- Holds two motors at right angles, making a robot's hip or ankle joint.
- Datum: the fore-and-aft roll axis, on the leg's centre line. The sideways pitch axis crosses 4 mm above it in the ankle; in the hip, everything is turned half a turn about a sideways axis, so it is upside down and back to front.
- Both motor cases are 20 mm wide and reach 20 mm behind their ears. Ear screws are M2, 10 mm apart, 14 mm below and 34 mm above each motor's own axis.
- Pitch motor: faces outward, ears seated 11.5 mm outward.
- Roll motor: faces forward, ears seated 30.5 mm forward.
- Opposite each output, an M3 screw on the axis holds a bearing. The plates that hold these bearings begin 15.1 mm inward, and 19.1 mm behind (22.1 mm in the hip).
- Torque: up to 2.7 N m from either motor, stalled.
- Leads are tied at the rear outer edge, 11 mm above the roll axis.
- Four left-hand pieces a year.

Two motors and two bearing points, all square to each other, suggest one folded part, so that nothing has to be aligned in assembly. I use 1.5 mm 5052 sheet, laser-cut.

The main web stands on the inner side, 23 mm behind the pitch motor's ears; posts screwed on at its four holes carry that motor. Two tabs fold forward of it for the roll motor's ears, and a wall folds behind for the roll bearing. All folds go the same way.

- **Roll motor:** at stall its ears push with 2.7 / 0.048 = 56 N, along the tabs and not across them. The web, though, takes this push across its sheet. With its front edge 21 mm in front of the pitch axis, the upper tab would hang on a neck only 4.7 mm wide, which bends with up to 56 × 7.3 = 410 N mm, or 230 MPa; 5052-H32 yields at about 195 MPa, so a stalled hip might bend it. Between the tabs the edge therefore stands 25 mm in front of that axis. The weakest section at the upper tab is then a slanting one, 5.7 mm wide and 5.3 mm from the push: 56 × 5.3 = 300 N mm, or 140 MPa. The two cases pass with 0.5 mm between them.
- **Bearings:** web and wall each have a 4.2 mm hole on the axis for a clinched M3 nut. Their outsides stop at least 2.1 mm short of the bearings' plates, which leaves room for bearing and shim.
- **Weight:** two slots lighten the web.

The model, in CadQuery:

```python
"""Left servo carrier. Holds a pitch servo on posts and a roll servo on two tabs, with an idler nut opposite each horn."""

import math
import cadquery as cq

SHEET = 1.5
CLEAR_M2 = 2.4
CLINCH_HOLE = 4.2
# standard 40 x 20 footprint, ear holes of 4.4 on 48 x 10
SERVO_LENGTH, SERVO_WIDTH, SERVO_AXIS, SERVO_DOWN = 40, 20, 10, 20
SERVO_EAR, SERVO_HOLE, SERVO_ACROSS = 7, 4, (-5, 5)
SERVO_TAIL = SERVO_LENGTH - SERVO_AXIS
SERVO_NEAR, SERVO_FAR = SERVO_AXIS + SERVO_HOLE, SERVO_TAIL + SERVO_HOLE
SERVO_HOLES = [(x, y) for x in (SERVO_NEAR, -SERVO_FAR) for y in SERVO_ACROSS]
PLAY = 0.3  # round a servo's case in its window
OFFSET = 4
POST = 23
EARS_X = 11.5  # the seat of the pitch servos' ears
BACK_X = EARS_X - POST  # inside of the plate behind a pitch servo
ROLL_EARS_Y = -(SERVO_WIDTH / 2 + 0.5 + SERVO_DOWN)
CARRIER_WALL_Y, CARRIER_WALL = 17, (-7, 21)  # outside of the idler wall; its bottom and top
CARRIER_WALL_X, CARRIER_TAB_X, CARRIER_SLIT = 21, 9, (7, 11)
CARRIER_HOLE, CARRIER_HOLES = 2, [(18, 18), (-4, 18)]
TIE_SLOT, TIE_STRIP = (2, 3.5), 3
ANKLE_TIE_Z = 11


def outline(corners):
    """A sketch through corners (u, v), or (u, v, own radius) where rounded."""
    points = [corner[:2] for corner in corners]
    face = cq.Sketch().polygon(points + points[:1])
    for u, v, *own in corners:
        if own:
            face = face.reset().vertices(cq.selectors.NearestToPointSelector((u, v, 0))).fillet(own[0])
    return face.reset()


def fold(corner, inward, z0, z1, t):
    """The bend from z0 to z1 between the web and a wall whose outsides meet at corner; the wall's inside faces inward (1 or -1) along Y."""
    x, y = corner[0] + 2 * t, corner[1] + inward * 2 * t
    k = math.sqrt(0.5)
    return (
        cq.Workplane("XY", origin=(x, y, z0))
        .moveTo(-2 * t, 0)
        .threePointArc((-2 * t * k, -inward * 2 * t * k), (0, -inward * 2 * t))
        .lineTo(0, -inward * t)
        .threePointArc((-t * k, -inward * t * k), (-t, 0))
        .close()
        .extrude(z1 - z0)
    )


def tie_slot(x, z, t):
    """The slot for a cable tie, behind the point (x, z) on the idler wall's edge."""
    return (
        cq.Workplane("XZ", origin=(x - TIE_STRIP - TIE_SLOT[0] / 2, CARRIER_WALL_Y, z))
        .rect(*TIE_SLOT)
        .extrude(t)
        .edges("|Y")
        .fillet(0.5)
    )


t, web = SHEET, BACK_X - SHEET
front, back, (low, high) = ROLL_EARS_Y + 2 * t, CARRIER_WALL_Y - 2 * t, CARRIER_WALL
tabs = [(-SERVO_AXIS - SERVO_EAR, -SERVO_AXIS - PLAY), (SERVO_TAIL + PLAY, SERVO_TAIL + SERVO_EAR)]
(a, b), (c, d) = tabs

carrier = (
    cq.Workplane("YZ", origin=(web, 0, 0))
    .placeSketch(outline([
        (front, a), (-16, a, 3), (-12, -13.5, 3), (9, -13.5, 2), (9, low, 1), (back, low), (back, high), (9, high, 1), (9, 38, 2), (6, 41, 2),
        (-6, 41, 2), (-11, 35, 2), (-23, 35, 1), (-25, d, 1), (front, d), (front, c), (-25, c, 1.5), (-25, b, 1.5), (front, b),
    ]))  # so far forward between the tabs, the edge leaves no neck at the upper one
    .extrude(t)
    .pushPoints([(-14.5, 10)]).slot2D(20, 6, 90)
    .pushPoints([(0, OFFSET + 19)]).slot2D(18, 10, 90)
    .pushPoints([(0, OFFSET)]).circle(CLINCH_HOLE / 2)
    .pushPoints([(across, OFFSET - along) for along, across in SERVO_HOLES]).circle(CLEAR_M2 / 2)
    .cutBlind(t)
)

ears = (
    cq.Workplane("XZ", origin=(0, ROLL_EARS_Y, 0))
    .placeSketch(*[
        outline([(web + 2 * t, z0), (CARRIER_TAB_X, z0, 1.5), (CARRIER_TAB_X, z1, 1.5), (web + 2 * t, z1)])
        for z0, z1 in tabs
    ])
    .extrude(-t)
    .pushPoints([(across, -along) for along, across in SERVO_HOLES]).circle(CLEAR_M2 / 2)
    .cutBlind(-t)
)
for z0, z1 in tabs:
    carrier = carrier.union(fold((web, ROLL_EARS_Y), 1, z0, z1, t))
carrier = carrier.union(ears)

wall = (
    cq.Workplane("XZ", origin=(0, CARRIER_WALL_Y, 0))
    .placeSketch(outline([(web + 2 * t, low), (14, low, 2), (CARRIER_WALL_X, 0, 2), (CARRIER_WALL_X, high, 1), (web + 2 * t, high)]))
    .extrude(t)
    .pushPoints([(0, 0)]).circle(CLINCH_HOLE / 2)
    .pushPoints([(CARRIER_SLIT[0], high)]).slot2D(2 * CARRIER_SLIT[1], t, 90)
    .pushPoints(CARRIER_HOLES).circle(CARRIER_HOLE / 2)
    .cutBlind(t)
    .cut(tie_slot(CARRIER_WALL_X, ANKLE_TIE_Z, t))
)
carrier = carrier.union(fold((web, CARRIER_WALL_Y), -1, low, high, t)).union(wall)

result = carrier
```
